A screen's head swivels on an upright bolt with a 7.95 mm shank, in a fork, and is held by friction. Two disc springs in the top of the fork's upper ear press down with 1 kN, and this part passes that force through the ear to the plastic flange, 22 mm across, on top of the swivelling tongue. It must not turn with the tongue, or it would drag on springs and bolt. Heights are from the flange's top: the ear has a hexagonal opening from 0.3 to 3.5 mm, 16.8 mm across flats at the bottom and 17.0 mm at the top, with 2 mm corner radii. Above it is a round well, 20.7 mm across at its floor, for the springs, which are 20 mm across, 8.2 mm in the bore and touch this part at their inner edge. 200,000 a year, indoors.

The part has one outline all the way through, so it can be pressed and sintered in steel with no machining, then tumbled and blackened.

A hexagon 16.5 mm across flats drops into the ear's opening with at least 0.3 mm to spare. It can slide down as the plastic wears, but the flats stop it from turning. Its corners have the same 2 mm radius as the opening.

Thickness is the size that matters. The opening ends 3.5 mm above the flange, and I make the ring 4 mm thick, so it stands 0.5 mm proud in the well. The springs then press on the ring and never on the ear. The 8.2 mm hole clears the bolt and is no wider than the springs' bore, so their inner edge still lands on the ring. About 180 mm² bears on the flange, or 5.5 MPa under 1 kN, which plastic can stand for years.

The part in FreeCAD (millimetres):

```python
"""Pressure ring."""

import math

import FreeCAD as App
import Part
from FreeCAD import Vector

BOLT_HOLE = 8.2
RING_FLATS = 16.5
RING_T = 4


corner_r = RING_FLATS / 2 / math.cos(math.radians(30))
corners = [
    Vector(
        corner_r * math.cos(math.radians(60 * i)),
        corner_r * math.sin(math.radians(60 * i)),
        0,
    )
    for i in range(6)
]
hexagon = Part.Face(Part.makePolygon(corners + corners[:1]))
ring = hexagon.extrude(Vector(0, 0, RING_T))

upright_edges = [
    e for e in ring.Edges if abs(e.Vertexes[0].Z - e.Vertexes[-1].Z) > RING_T / 2
]
ring = ring.makeFillet(2, upright_edges)

result = ring.cut(Part.makeCylinder(BOLT_HOLE / 2, RING_T + 2, Vector(0, 0, -1)))
Part.show(result)
```
